Four corners of a 100 mm desk robot cube are loose pieces, each joining three face plates at right angles. They are also what the cube lands and stands on.

Take the cube's outer vertex as datum. Each plate is 3 mm thick, with its outer side 0.3 mm and its inner side 3.3 mm below the cube's face. Near the vertex, where it is rounded to 3.2 mm, its edges stay 4.8 mm from both neighbouring faces; from 14.8 mm along, one of them steps out towards the cube's edge. One countersunk M2.5 x 6 screw holds each plate, 10.5 mm from both neighbouring faces. The plates come off for repairs, so the threads must last.

Only the corners may touch the table. In a bad landing, one takes 500 N on a face. It is used indoors, and we need 1,200 a year.

The piece has to locate three plates, hold three screws and take the knocks. PA12 is tough enough for that, and sintering forms its three-way recesses without supports or slides.

It starts as a 14.5 mm block. On each face a seat is sunk 3.3 mm, which leaves two lobes 4.5 mm wide along the cube's edges. They stand 0.3 mm above the plate, with 0.3 mm of play beside it. Their flat area is about 55 mm², so 500 N gives some 9 MPa. The three outer edges are rounded to 2 mm for rolling onto an edge.

Each seat has a 3.5 mm hole, 4.8 mm deep, for a melted-in M2.5 brass insert that outlasts a thread in nylon. The screw reaches 3 mm into it. The three holes come close inside, but 0.9 mm of nylon stays between them. A sphere of 20.5 mm radius about the vertex trims the inner side and still leaves about 2 mm round the holes.

CAD program (build123d, mm):

```python
"""Corner."""

from functools import cache
from math import hypot
from build123d import *

EDGE = 100
HALF = EDGE / 2
LOBE_L, LOBE_W, LOBE_END_R, LOBE_ROOT_R = 14.5, 4.5, 2.5, 3.5
CORNER_EDGE_R, CORNER_BALL_R = 2, 20.5
PLATE_T, PLATE_FACE = 3, 49.7
PLATE_SEAT = PLATE_FACE - PLATE_T
CORNER_SCREW = 39.5
INSERT_WALL = 0.5
INSERT_HOLE_L = 4.8


def near(sketch, u, v):
    """The sketch's corners at (u, v) and at its mirror images."""
    return [p for p in sketch.vertices() if hypot(abs(p.X) - u, abs(p.Y) - v) < 0.01]


@cache
def make_corner():
    """The cube's vertex is the origin. Each of the three plates lies in a seat between two lobes."""
    seat, screw = HALF - PLATE_SEAT, HALF - CORNER_SCREW
    with BuildSketch() as recess:
        Polygon((-LOBE_W, -LOBE_W), (-LOBE_L, -LOBE_W), (-LOBE_L, 1), (-HALF, 1), (-HALF, -HALF), (1, -HALF), (1, -LOBE_L), (-LOBE_W, -LOBE_L), align=None)
        fillet(near(recess, LOBE_W, LOBE_W), LOBE_ROOT_R)
        fillet(near(recess, LOBE_L, LOBE_W) + near(recess, LOBE_W, LOBE_L), LOBE_END_R)
    with BuildPart() as corner:
        Box(LOBE_L, LOBE_L, LOBE_L, align=Align.MAX)
        fillet([edge for edge in corner.edges() if edge.center().length < LOBE_L], CORNER_EDGE_R)
        Sphere(CORNER_BALL_R, rotation=(-45, 35, 0), mode=Mode.INTERSECT)
        for face in (Plane.XY, Plane.YZ, Plane.ZX):
            extrude(face * recess.sketch, amount=seat, dir=-face.z_dir, mode=Mode.SUBTRACT)
            with Locations(face.offset(-seat)), Locations((-screw, -screw)):
                Hole(2.5 / 2 + INSERT_WALL, INSERT_HOLE_L)
    return corner.part


result = make_corner()
```
